Soft bellows, blown up with air, lie along the backs of the fingers of a training glove. Between its groups of folds each bellows has plain necks, and this part holds one neck down on a link. Take the bellows' axis as the origin, with z away from the finger.

- Neck: 8 mm across, 5 mm long, soft 0.4 mm wall. The folds on both sides are 16.2 mm across.
- Link: a pocket 14.8 mm wide and 5.1 mm long, with its floor at z = -8.6 mm. In each side wall a slot reaches out to 7.9 mm from the middle, with its roof at z = -7.15 mm.
- As the finger curls, the bellows lifts off the link with up to 7 N.
- Pressed on by hand from above, after the bellows is in place.
- 520,000 a year, so seconds and grams count.

At half a million a year this should be one small moulding with no slides. I give it a constant section, 5 mm long, and open the mould along the bellows, so the mouth, legs and barbs are all simply part of the outline. ABS is stiff enough and cheap.

The mouth is 7.3 mm wide for an 8 mm neck: the soft neck squeezes through and then stays in its round seat. The legs are 1.9 mm thick and 14.6 mm across, and fit the pocket with 0.1 mm on each side. Their barbs stand out by 0.55 mm, so 0.45 mm catches under each slot's roof. At 7 N the contact pressure is 7 / (2 x 5 x 0.45) = 1.6 MPa.

The top stands at z = 8.3 mm, 0.2 mm above the folds, so that it takes the knocks. Three through holes keep the walls of the arch's top between 1.2 and 2.2 mm. Two grooves mark the top face, each 2 mm wide and 0.2 mm deep. They run through the whole 5 mm, and so are part of the outline too. Round dimples, even this shallow, would not slip off the mould without slides: they would lie across its draw, and the 5.1 mm of ABS between the top face and the neck's core would have to give by 0.2 / 5.1 = 4%, where ABS stands 1 to 2%.

The part in FreeCAD (millimetres):

```python
"""Clip band."""

import math

import FreeCAD as App
import Part
from FreeCAD import Vector

NECK_D = 8
BAND_L, BAND_W, BAND_TOP, BAND_H = 5, 14.6, 11, 8.3
GROOVE_W, GROOVE_H, GROOVE_X = 2, 0.2, 2.4  # marks in the top face; they run along the mould's draw
BAND_MOUTH, LEG_T, CORE_HOLES = 7.3, 1.9, [(-4.3, 5, 2.6), (0, 6.1, 1.8), (4.3, 5, 2.6)]  # a band clips over the neck, and its barbed legs into a link
CATCH = 0.55
CATCH_Z = -7.2
BED_Z = -8.6


def mirrored(*right):
    """A symmetric outline from the corners of its right half."""
    corners = [*right, *[(-x, z) for x, z in right[::-1]]]
    return [Vector(x, -BAND_L / 2, z) for x, z in corners]


flat, side = BAND_TOP / 2, BAND_W / 2
neck_z = -math.sqrt((NECK_D / 2) ** 2 - (BAND_MOUTH / 2) ** 2)  # where the neck's bore meets the mouth
points = mirrored((BAND_MOUTH / 2, neck_z), (BAND_MOUTH / 2, -2.1), (side - LEG_T, -4), (side - LEG_T, BED_Z), (side - 0.2, BED_Z),
                  (side + CATCH, CATCH_Z - 0.3), (side + CATCH, CATCH_Z), (side, CATCH_Z), (side, BAND_H - (side - flat)), (flat, BAND_H))
neck = Part.Arc(points[-1], Vector(0, -BAND_L / 2, NECK_D / 2), points[0]).toShape()
outline = Part.Wire(Part.makePolygon(points).Edges + [neck])
band = Part.Face(outline).extrude(Vector(0, BAND_L, 0))

# the four long edges at the top corners
corners = [e for e in band.Edges if abs(e.CenterOfMass.y) < 1e-6 and e.CenterOfMass.z > 1]
band = band.makeFillet(0.8, corners)

for x, z, d in CORE_HOLES:
    band = band.cut(Part.makeCylinder(d / 2, BAND_L, Vector(x, -BAND_L / 2, z), Vector(0, 1, 0)))
for x in (-GROOVE_X, GROOVE_X):
    band = band.cut(Part.makeBox(GROOVE_W, BAND_L, 2 * GROOVE_H, Vector(x - GROOVE_W / 2, -BAND_L / 2, BAND_H - GROOVE_H)))

result = band
Part.show(result)
```
